A drone's flight controller is reached through an opening in the body's 1.9 mm top plate, and this piece closes it. Seen from the centre, each quarter of the opening has corners at (63, 12), (67, 35), (35, 67) and (12, 63) mm, rounded 60, 12, 12 and 60 mm; four spacers with M3 threads stand at (±57, ±29), their ends level with the plate's underside. The controller's case, 44 x 85 mm, ends 3 mm below; warm air from the boards must get out past it, the cover should lie flush and lift out by hand once unscrewed, and 30 are needed a year.

A flush cover on spacers level with the plate's underside has to be as thick as the plate, so I cut it by laser from the same 1.9 mm 6061-T6 sheet and anodise it. Its outline is the opening's, drawn in by 1.2 mm all round, so it drops in without scraping.

Flush also means nothing to grip. A 16 mm circle cut into the middle of each side leaves a gap 6 mm deep to the opening's edge, enough to get a fingernail under the hatch. Four 3.4 mm holes take the M3 screws.

For the air there are eight slots, four of 24 x 5 mm and four of 18 x 9 mm, each with a round eye in its middle. Together they open more than 11 cm². They lie beside the controller's 44 mm width, because a slot above the case would have only 3 mm of room below it.

The model, in build123d:

```python
"""Hatch."""

from build123d import *

SHEET = 1.9
CLEAR = {2: 2.4, 3: 3.4, 4: 4.5, 5: 5.5}  # clearance holes by screw size
HATCH_CORNERS = [(63, 12, 60), (67, 35, 12), (35, 67, 12), (12, 63, 60)]
HATCH_GAP, NOTCH_D, NOTCH_AT = 1.2, 16, 65
HATCH_SLOTS = [(34, 24, 24, 5, 8), (35, 46, 18, 9, 11.5)]  # x, y, length, width, diameter of the eye in its middle
HATCH_SCREW = (57, 29)
CUT = Mode.SUBTRACT


def fourfold(x, y):
    return [(x, y), (-x, y), (-x, -y), (x, -y)]


def rounded(corners):
    """A polygon of (x, y, radius) corners."""
    with BuildSketch() as sketch:
        Polygon(*[c[:2] for c in corners], align=None)
        for x, y, r in corners:
            if r:
                fillet(sketch.vertices().sort_by_distance((x, y, 0))[0], r)
    return sketch.sketch


def quartered(corners):
    """The outline whose first quarter has these corners."""
    half = corners + [(-x, y, r) for x, y, r in reversed(corners)]
    return rounded(half + [(-x, -y, r) for x, y, r in half])


HATCH_HOLES = fourfold(*HATCH_SCREW)

with BuildPart() as hatch:
    with BuildSketch():
        add(quartered(HATCH_CORNERS))
        offset(amount=-HATCH_GAP)
        with PolarLocations(NOTCH_AT, 4):  # finger notches
            Circle(NOTCH_D / 2, mode=CUT)
        for x, y, length, width, eye in HATCH_SLOTS:
            with Locations(*fourfold(x, y)):
                RectangleRounded(length, width, 1.5, mode=CUT)
                Circle(eye / 2, mode=CUT)
        with Locations(*HATCH_HOLES):
            Circle(CLEAR[3] / 2, mode=CUT)
    extrude(amount=SHEET)

result = hatch.part
```
